This part carries a robot's turning turret on its stand and houses a metre of loose cable harness. Heights run from its underside, x forward from the turning axis. Below are M20 threads at ±183 mm both ways and 12 mm pins at x −245, y ±180. Above, a reducer's fixed disc, 260 mm in diameter, seats at 170 mm; it has twelve M12 threads on 190 mm, the first on x, a 10 mm pin at radius 95, 15° from x towards y, and a 70 mm cable sleeve through its centre, held from below by four M6 screws on 88 mm. Its old grease drains through its face, inside a 150 mm O-ring. A stop rail sits at 178 mm, with M12 screws at x −262, y ±98 and 12 mm pins at x −243, y ±101. Inside, a harness clamp hangs on two M6 screws at x −170, y −55 and 5. A connector panel closes a 184 × 112 mm opening 292 mm behind the axis, its middle 88 mm up, with M6 screws at y ±104, 30, 88 and 146 mm up, and an M6 earth screw at y 104, 59 mm up. The reducer's turning rim, 261 to 284 mm in diameter, passes at 182 mm, and its bolt heads at 190 mm. Loads are 18.6 kN m tipping and 4.9 kN m torque; it gets hosed, and 300 are made yearly.

A hollow drum with a broad foot gives the harness its room and the tipping moment a wide stance. Ductile iron takes the shock of an emergency stop, and at 300 a year a sand casting with machined seats pays where a die wouldn't.

Across the diagonal, 18.6 kN m puts 18,600 / 0.518 = 36 kN on one M20 screw. The foot is therefore 28 mm thick, with six ribs running up the drum beside the screws.

The drum's walls are about 16 mm. Its top is 23 mm thick and swells to a 34 mm boss, through which the reducer's screws come from below. A 260 mm recess, 8 mm deep, centres the reducer's disc, and a 70 mm bore seats the cable sleeve. The top ends at 178 mm, 4 mm under the reducer's turning rim and 12 mm under the passing bolt heads. The rear is cut flat for the panel.

The part in CadQuery (millimetres):

```python
"""Base."""

from math import asin, atan2, copysign, cos, degrees, hypot, radians, sin, tan
import cadquery as cq

PITCH = {6: 1, 10: 1}  # M6 of ISO 261, and M10 x 1
CLEARANCE = {12: 13.5, 20: 22}  # ISO 273
STOCK = 3  # left on a casting where it is machined


def polar(radius, angle, at=(0, 0)):
    return at[0] + radius * cos(radians(angle)), at[1] + radius * sin(radians(angle))


def circle_of(count, diameter, start=0):
    return [polar(diameter / 2, start + 360 * k / count) for k in range(count)]


def oblong(u0, u1, v0, v1, radius):
    return [(u0, v0, radius), (u1, v0, radius), (u1, v1, radius), (u0, v1, radius)]


def outline(level, corners, inset=0):
    """A wire through corners (x, y, radius), anticlockwise; inset moves all its sides inward."""
    points, arcs = [cq.Vector(x, y) for x, y, _ in corners], []
    for k, point in enumerate(points):
        come = (point - points[k - 1]).normalized()
        go = (points[(k + 1) % len(points)] - point).normalized()
        bend = atan2(come.cross(go).z, come.dot(go))
        inward = cq.Vector(0, 0, 1).cross(come + go).normalized()
        corner = point + inward * (inset / cos(bend / 2))
        radius = copysign(corners[k][2], bend) - inset
        leg = radius * tan(bend / 2)
        arcs.append([corner - come * leg, corner + inward * (radius / cos(bend / 2) - radius), corner + go * leg])
    return joined(level, arcs)


def band(level, circles, inset=0):
    """A wire that wraps circles (x, y, radius) anticlockwise as a belt does; a negative radius is a hollow corner."""
    circles = [(u, v, r - inset) for u, v, r in circles]
    leave = [
        degrees(atan2(b[1] - a[1], b[0] - a[0]) + asin((a[2] - b[2]) / hypot(b[0] - a[0], b[1] - a[1]))) - 90
        for a, b in zip(circles, circles[1:] + circles[:1])
    ]
    arcs = []
    for k, (u, v, r) in enumerate(circles):
        wrap = (leave[k] - leave[k - 1]) % (360 if r > 0 else -360)
        arcs.append([cq.Vector(*polar(r, leave[k - 1] + wrap * share, (u, v))) for share in (0, 0.5, 1)])
    return joined(level, arcs)


def joined(level, arcs):
    """A closed wire of arcs with straight lines between them."""
    path = cq.Workplane("XY", origin=(0, 0, level)).moveTo(arcs[0][0].x, arcs[0][0].y)
    for k, (start, middle, end) in enumerate(arcs):
        if k:
            path = path.lineTo(start.x, start.y)
        path = path.threePointArc(middle, end)
    return path.close().val()


def mound(foot, crown, radius):
    """A drafted body from one wire up to another, rounded at the second."""
    body = cq.Workplane(obj=cq.Solid.makeLoft([foot, crown], True))
    return body.faces(">Z").edges().fillet(radius)


def turned(profile):
    """Revolves corners (radius, level) about z."""
    return cq.Workplane("XZ").polyline(profile).close().revolve(360, (0, 0, 0), (0, 1, 0))


def holes(plane, spots, d, mouth, floor):
    """A pattern of round holes between two offsets of the plane."""
    return cq.Workplane(plane).workplane(offset=mouth).pushPoints(spots).circle(d / 2).extrude(floor - mouth)


def blind(plane, spots, d, mouth, floor):
    """Tapped holes, drilled two pitches deeper."""
    core = holes(plane, spots, d - PITCH[d], mouth, floor + 2 * PITCH[d])
    return core.union(holes(plane, spots, d, mouth, floor))


def tapped(plane, spots, d, length, seat, face):
    """Blind threads from the level face, for screws whose heads bear at the level seat."""
    return blind(plane, spots, d, face, seat + length + 2 * PITCH[d])


FOOT_T, BASE_H, BASE_REAR, DRUM_R = 28, 178, -292, 176
BASE_FOOT = [
    (222, -222, 40), (222, -105, 60), (186, -40, 90), (186, 40, 90), (222, 105, 60), (222, 222, 40),
    (105, 222, 60), (40, 186, 90), (-40, 186, 90), (-105, 222, 60), (-225, 222, 60), (BASE_REAR, 200, 20),
    (BASE_REAR, -200, 20), (-225, -222, 60), (-105, -222, 60), (-40, -186, 90), (40, -186, 90), (105, -222, 60),
]
BASE_DRUM = [(0, 0, DRUM_R), (-140, 192, -60), (-330, 102, 30), (-330, -102, 30), (-140, -192, -60)]

BASE_BOLTS = [(x, y) for x in (-183, 183) for y in (-183, 183)]
BASE_BOLT_SEAT = FOOT_T - 2
BASE_DOWELS = [(-245, -180), (-245, 180)]
J1_RECESS_D, J1_RECESS_FLOOR = 260, 170
J1_CARRIER_SEAT = 136
J1_CARRIER_BOLTS = circle_of(12, 190)
J1_DOWEL = [polar(95, 15)]
J1_SLEEVE_D = 70
J1_SLEEVE_SCREWS = circle_of(4, 88, 45)
STOP_X = -266
STOP_SCREWS = [(STOP_X + 4, y) for y in (-98, 98)]
STOP_DOWELS = [(STOP_X + 23, y) for y in (-101, 101)]
BASE_CEILING = BASE_H - 23
J1_CLAMP_AT = (-170, -25, 105)
J1_CLAMP_SCREWS = [(J1_CLAMP_AT[0], J1_CLAMP_AT[1] + y) for y in (-30, 30)]
PANEL_T = 4
PANEL_Z = 88
PANEL_X = BASE_REAR - PANEL_T
PANEL_SCREWS = [(y, PANEL_Z + z) for y in (-104, 104) for z in (-58, 0, 58)]
LUG_T = 1.5
WASHER_T = 0.7
EARTH_SCREW = [(104, PANEL_Z - 29)]  # on bare metal
J1_DRAIN = [(-24, 160)]
J1_SUMP = [(-24, 64)]

# the casting's outside
base = mound(outline(0, BASE_FOOT), outline(FOOT_T, BASE_FOOT, 1), 3)
base = base.union(mound(band(0, BASE_DRUM), band(BASE_H, BASE_DRUM, 4), 6))
rib = mound(outline(FOOT_T - 1, oblong(150, 208, -10, 10, 8)), outline(76, oblong(152, 178, -7, 7, 6)), 3)
for angle in (22, 66, 114, -22, -66, -114):  # ribs beside the bolts
    base = base.union(rib.rotate((0, 0, 0), (0, 0, 1), angle))
base = base.cut(cq.Workplane("XY").box(BASE_REAR + 400, 400, 201, centered=False).translate((-400, -200, -1)))

# the room inside
room = mound(band(-1, BASE_DRUM, 16), band(BASE_CEILING, BASE_DRUM, 19), 8)
room = room.cut(cq.Workplane("XY").box(BASE_REAR + 420, 400, 202, centered=False).translate((-400, -200, -2)))
window = (
    cq.Workplane("YZ", origin=(BASE_REAR - 1, 0, PANEL_Z))
    .rect(184, 112)
    .extrude(31)
    .edges("|X")
    .fillet(10)
)
room = (
    room.union(window)
    # boss for the carrier's bolts
    .cut(turned([(0, J1_CARRIER_SEAT), (110, J1_CARRIER_SEAT), (128, BASE_H - 20), (0, BASE_H - 20)]))
    # rib round the drain
    .cut(holes("XZ", J1_DRAIN, 24, -170, -90))
    .union(holes("XY", [(0, 0)], J1_SLEEVE_D - 2 * STOCK, 100, BASE_H + 1))
)
base = base.cut(room)

# seats for the J1 reducer and its sleeve, with lead-in chamfers
r = J1_RECESS_D / 2
base = base.cut(turned([(0, BASE_H), (r + 1, BASE_H), (r, BASE_H - 1), (r, J1_RECESS_FLOOR), (0, J1_RECESS_FLOOR)]))
r = J1_SLEEVE_D / 2
base = base.cut(
    turned([
        (0, J1_CARRIER_SEAT), (r + 1, J1_CARRIER_SEAT), (r, J1_CARRIER_SEAT + 1),
        (r, J1_RECESS_FLOOR), (0, J1_RECESS_FLOOR),
    ])
)
base = (
    base.cut(holes("XY", J1_CARRIER_BOLTS, CLEARANCE[12], J1_CARRIER_SEAT, J1_RECESS_FLOOR))
    .cut(holes("XY", J1_DOWEL, 10, J1_RECESS_FLOOR, J1_RECESS_FLOOR - 13))
    .cut(tapped("XY", J1_SLEEVE_SCREWS, 6, 16, J1_CARRIER_SEAT - 6, J1_CARRIER_SEAT))
)

# foot, stop rail and rear panel
base = (
    base.cut(holes("XY", BASE_BOLTS, CLEARANCE[20], BASE_BOLT_SEAT, 0))
    .cut(holes("XY", BASE_BOLTS, 40, FOOT_T, BASE_BOLT_SEAT))
    .cut(holes("XY", BASE_DOWELS, 12, 0, 16))
    .cut(holes("XY", STOP_SCREWS, 12, BASE_H, BASE_CEILING))
    .cut(tapped("YZ", PANEL_SCREWS, 6, 12, PANEL_X, BASE_REAR))
    .cut(tapped("YZ", EARTH_SCREW, 6, 16, PANEL_X - LUG_T - WASHER_T, BASE_REAR))
    .cut(holes("XY", STOP_DOWELS, 12, BASE_H, BASE_H - 16))
)

# clamp feet in the ceiling
base = base.cut(holes("XY", J1_CLAMP_SCREWS, 16, BASE_CEILING, BASE_CEILING + 2)).cut(
    tapped("XY", J1_CLAMP_SCREWS, 6, 90, J1_CLAMP_AT[2] - 27, BASE_CEILING + 2)
)

# an M10 x 1 thread for a taper plug, and a drilling to the sump; offsets of XZ run along -y
base = (
    base.cut(holes("XY", J1_SUMP, 6, J1_RECESS_FLOOR, 160))
    .cut(blind("XZ", J1_DRAIN, 10, -172, -156))
    .cut(holes("XZ", J1_DRAIN, 8, -154, -60))
)

result = base
```
